- Lifts one corner of a 44 g ducted quadcopter; turns anticlockwise seen from above.
- Datum: top face of the motor's hub, on the shaft's axis, Z up.
- Shaft: 1.0 mm across, plain, standing 5.0 mm above the datum. The motor's hub face is 2.6 mm across; its 10.5 mm bell lies 0.5 mm lower.
- Duct round it: 21 mm inside radius at z −2.2, opening to 21.7 mm at its lip, z 3.2.
- Motor gives 3.0 mN·m in bursts, at an estimated 34,000 rpm. Hover needs 0.11 N; up to 0.53 N is expected at full throttle.
- Must go on and come off by hand tools, without glue or screw.
- Owners must be able to tell its turning sense.
- Often strikes carpet and curtains.
- 80,000 a year.

At 34,000 rpm, 3,560 rad/s, a blade of about 0.1 g centred 12 mm out pulls with some 15 N. That load shapes the hub: its wall is only 0.8 mm, so two crossed webs of 0.6 mm run behind the four trailing edges and tie them to the boss.

I mould it in PA6, which is tough in strikes and flows into thin blades. They are 0.9 mm thick at the root and 0.7 at the tip, and the section stays full until near its edges, so that the melt reaches them. The blade angle falls from about 39° at the hub to 25° at the tip. At 40 mm across, the tips keep more than 1 mm from the duct.

The bore is 1.1 mm with three ribs that leave 0.9 mm, so the 1.0 mm shaft crushes the ribs instead of splitting the boss. It is 5.6 mm deep, so the hub seats before the shaft bottoms. Raised arrows on the dome show the sense.

CAD program (CadQuery, mm):

```python
"""Propeller CCW."""

import math
import cadquery as cq

SIDES = (1, -1)
DRAFT = 1
PROP_D = 40
BLADES = 4
HUB_D, HUB_H, DOME_R, DOME_Z, HUB_WALL = 9.8, 9.6, 5.1, 4.75, 0.8
PROP_BOSS_D, PROP_BORE, PROP_BORE_DEPTH, PROP_LEAD_IN = 3, 1.1, 5.6, 0.3
CRUSH_D, CRUSH_RIB_D, CRUSH_RIBS = 0.9, 0.4, 3  # ribs in the bore, crushed by the 1 mm shaft
HUB_WEB_T, HUB_WEB_ANGLE = 0.6, -20  # behind each trailing edge, against the blade's pull of 15 N
BLADE_EDGE, BLADE_CAMBER = 0.25, 0.05  # the section stays full until near its edges, so that nylon fills it
BLADE_SECTION = [(0, 0), (0.06, 0.58), (0.15, 0.9), (0.35, 1), (0.65, 1), (0.88, 0.97), (0.96, 0.7), (1, 0)]  # share of the chord from the trailing edge, and of the thickness
BLADE_ROWS = [  # radius; trailing edge y, z; leading edge y, z; thickness
    (2.7, -2.3, 0.4, 3.7, 5.9, 0.9),
    (5.6, -2.2, 0.5, 4.7, 5.9, 0.85),
    (8.5, -2.1, 0.7, 5.1, 5.7, 0.8),
    (11.4, -2.0, 0.9, 5.1, 5.3, 0.75),
    (14.3, -1.9, 1.2, 4.7, 4.8, 0.75),
    (17.2, -1.8, 1.4, 4.0, 4.2, 0.7),
    (20.1, -1.7, 1.5, 2.8, 3.6, 0.7),
]
ARROW_R, ARROW_W, ARROW_FROM, ARROW_SWEEP, ARROW_RISE = 3.4, 0.6, 55, 60, 0.2


def lean(height, angle=DRAFT):
    return height * math.tan(math.radians(angle))


def polar(radius, angle):
    return radius * math.cos(math.radians(angle)), radius * math.sin(math.radians(angle))


def cone(bottom_radius, top_radius, height):
    return cq.Workplane(obj=cq.Solid.makeCone(bottom_radius, top_radius, height))


def camber_line(row):
    """Points of a blade's middle line, from the trailing to the leading edge."""
    x, y0, z0, y1, z1, _ = row
    return [
        cq.Vector(x, y0 + (y1 - y0) * t, z0 + (z1 - z0) * t + 4 * BLADE_CAMBER * (y1 - y0) * t * (1 - t))
        for t, _ in BLADE_SECTION
    ]


def blade_section(row):
    """An aerofoil: full behind its nose, and running out to the trailing edge."""
    _, y0, z0, y1, z1, thickness = row
    upright = math.hypot(1, (z1 - z0) / (y1 - y0))
    half = [cq.Vector(0, 0, (BLADE_EDGE + (thickness * upright - BLADE_EDGE) * f) / 2) for _, f in BLADE_SECTION]
    shares = [t for t, _ in BLADE_SECTION]
    upper, lower = (
        cq.Edge.makeSpline([p + h * side for p, h in zip(camber_line(row), half)], parameters=shares)
        for side in SIDES
    )
    return cq.Wire.assembleEdges([
        upper,
        cq.Edge.makeLine(upper.endPoint(), lower.endPoint()),
        lower,
        cq.Edge.makeLine(lower.startPoint(), upper.startPoint()),
    ])


def hub_form(inset):
    """The domed hub, or the room inside it."""
    r = HUB_D / 2 - inset
    dome = cq.Workplane("XY", origin=(0, 0, DOME_Z)).sphere(DOME_R - inset)
    return (
        cq.Workplane("XY")
        .circle(DOME_R)
        .extrude(DOME_Z)
        .union(dome)
        .intersect(cone(r, r - lean(HUB_H, DRAFT / 2), HUB_H - inset))
    )


def make_propeller_ccw():
    blade = cq.Workplane(obj=cq.Solid.makeLoft([blade_section(row) for row in BLADE_ROWS])).intersect(
        cq.Workplane("XY").circle(PROP_D / 2).extrude(HUB_H)
    )

    # One arrow with its head at -90 degrees, pointing along +x
    inner, outer = ARROW_R - ARROW_W / 2, ARROW_R + ARROW_W / 2
    tip, middle, tail = -90, -90 - ARROW_SWEEP / 2, -90 - ARROW_SWEEP
    head = (
        cq.Workplane("XY", origin=(0, -ARROW_R, DOME_Z))
        .polygon(3, 2 * 1.4 * ARROW_W)
        .extrude(HUB_H)
    )
    arrow = (
        cq.Workplane("XY", origin=(0, 0, DOME_Z))
        .moveTo(*polar(inner, tail))
        .threePointArc(polar(inner, middle), polar(inner, tip))
        .tangentArcPoint(polar(outer, tip), relative=False)
        .threePointArc(polar(outer, middle), polar(outer, tail))
        .tangentArcPoint(polar(inner, tail), relative=False)
        .close()
        .extrude(HUB_H)
        .union(head)
        .intersect(hub_form(0).translate((0, 0, ARROW_RISE)))
        .rotate((0, 0, 0), (0, 0, 1), ARROW_FROM + ARROW_SWEEP - tip)
    )

    foot, top = HUB_WEB_T / 2, HUB_WEB_T / 2 + lean(HUB_H)
    web = (
        cq.Workplane("YZ")
        .polyline([(-foot, 0), (foot, 0), (top, HUB_H), (-top, HUB_H)])
        .close()
        .extrude(HUB_D / 2, both=True)
        .rotate((0, 0, 0), (0, 0, 1), HUB_WEB_ANGLE)
    )
    webs = web.union(web.rotate((0, 0, 0), (0, 0, 1), 90)).intersect(hub_form(HUB_WALL / 2))

    propeller = hub_form(0)
    for i in range(BLADES):
        propeller = propeller.union(blade.rotate((0, 0, 0), (0, 0, 1), i * 360 / BLADES))
    propeller = (
        propeller
        .union(arrow)
        .union(arrow.rotate((0, 0, 0), (0, 0, 1), 180))
        .cut(hub_form(HUB_WALL))
    )

    # Boss for the shaft, with a lead-in
    height = HUB_H - HUB_WALL / 2
    ribs = (
        cq.Workplane("XY")
        .polarArray((CRUSH_D + CRUSH_RIB_D) / 2, 0, 360, CRUSH_RIBS)
        .circle(CRUSH_RIB_D / 2)
        .extrude(PROP_BORE_DEPTH)
    )
    bore = cq.Workplane("XY").circle(PROP_BORE / 2).extrude(PROP_BORE_DEPTH).cut(ribs)
    return (
        propeller
        .union(cone(PROP_BOSS_D / 2 - lean(height), PROP_BOSS_D / 2, height))
        .union(webs)
        .cut(bore)
        .cut(cone(PROP_BORE / 2 + PROP_LEAD_IN, CRUSH_RIB_D, 2 * PROP_LEAD_IN))
    )


result = make_propeller_ccw()
```
